Needed: the shaft that joins a robot's door arm to its belt pulley and hangs both in two bearings. Heights count from the upper bearing's top face.

1. Two ball bearings of 8 mm bore, with a spacer between them, fill the height from 0 down to -31. The shaft must clamp their inner rings from below.
2. The door arm, 3 mm thick, lies at height 8 and needs three M4 threads on a 23 mm circle. Its centre hole is 12.3 mm.
3. The pulley has an 8 mm bore and is 16 long. It starts at height 14, and its M4 set screw is at 17.5.
4. A fixed plate with a 38 mm hole surrounds the shaft at heights 5 to 7. The bearing housing ends at 0.
5. Loads: 2 N m of torque, 110 N of belt pull at height 25.5, and 1 N m from the hanging door.
6. 2,000 a year.

One turned piece of free-cutting steel carries arm, pulley and bearings; it is zinc-plated.

The journal is 7.98 mm and slides through both bearings. It is 30.7 long, 0.3 short of the bearings' stack, so a screw and washer in its M4 end thread pull on the inner rings and not on the shaft. A 12 mm collar bears on the upper ring, centres the arm and ends at 14 as the pulley's seat.

The arm's flange is 32 mm across and 5 thick. It starts 3 mm above the housing and clears the fixed plate's hole by 3 all round. A flat 0.5 mm deep takes the set screw.

Bending is worst at the upper bearing: 110 N × 29 mm + 1 N m = 4.2 N m, or 84 MPa in the 8 mm journal. The end thread stops below that section.

The model, in CadQuery:

```python
"""Spindle. The origin is the collar's face on the upper bearing."""

import math
import cadquery as cq

WALL = 3
DOOR_TOP = 900
BIN_H = 323.5
BIN_WALL = 2.5
BIN_FOOT = 8
SHEET = 3
SHELF_Z = 511
SHELF_TOP = SHELF_Z + SHEET
ROOF_Z = SHELF_TOP + BIN_FOOT + BIN_WALL + BIN_H
ROOF_TOP = ROOF_Z + SHEET
LEAD_IN = 0.5
TAP_DEPTH = 15
DRILL_DEPTH = 19
BEARING_BORE = 8
HOUSING_H = 35
HOUSING_FLOOR = 4
SPINDLE_Z, JOURNAL_L = ROOF_TOP + HOUSING_H, HOUSING_H - HOUSING_FLOOR - 0.3  # short, so that the screw clamps the inner rings
COLLAR_D, COLLAR_H, FLANGE_D, FLANGE_PCD, FLAT = 12, 3, 32, 23, 0.5
DOOR_ARM_Z = DOOR_TOP - WALL - SHEET
PULLEY_Z = DOOR_TOP
PULLEY_L = 16
FLANGE_TOP, STUB_Z = DOOR_ARM_Z - SPINDLE_Z, PULLEY_Z - SPINDLE_Z
JOURNAL_D = BEARING_BORE - 0.02


def tan(degrees):
    return math.tan(math.radians(degrees))


def tapped_hole(d=6, core=5, depth=TAP_DEPTH):
    """A blind thread with its drilled hole and lead-in, entering toward -z."""
    floor = depth + DRILL_DEPTH - TAP_DEPTH
    return (
        cq.Workplane("XZ")
        .polyline([(0, 0), (0, -floor - core / 2 / tan(70)), (core / 2, -floor), (core / 2, -depth), (d / 2, -depth),
                   (d / 2, -LEAD_IN), (d / 2 + LEAD_IN, 0)])
        .close()
        .revolve(360, (0, 0, 0), (0, 1, 0))
    )


journal = (
    cq.Workplane("XY", origin=(0, 0, -JOURNAL_L))
    .circle(JOURNAL_D / 2)
    .extrude(JOURNAL_L + STUB_Z + PULLEY_L)
    .faces("<Z or >Z")
    .edges()
    .chamfer(LEAD_IN)
)
collar = cq.Workplane("XY").circle(COLLAR_D / 2).extrude(STUB_Z).faces(">Z").edges().chamfer(LEAD_IN)
flange = (
    cq.Workplane("XY", origin=(0, 0, COLLAR_H))
    .circle(FLANGE_D / 2)
    .polarArray(FLANGE_PCD / 2, 60, 360, 3)
    .circle(2)  # M4
    .extrude(FLANGE_TOP - COLLAR_H)
)
flat = (
    cq.Workplane("XY", origin=(BEARING_BORE / 2 - FLAT, 0, STUB_Z + 1))
    .box(FLAT, BEARING_BORE, PULLEY_L, centered=(False, True, False))
)
thread = tapped_hole(4, 3.3).rotate((0, 0, 0), (1, 0, 0), 180).translate((0, 0, -JOURNAL_L))

result = journal.union(collar).union(flange).cut(flat).cut(thread)
```
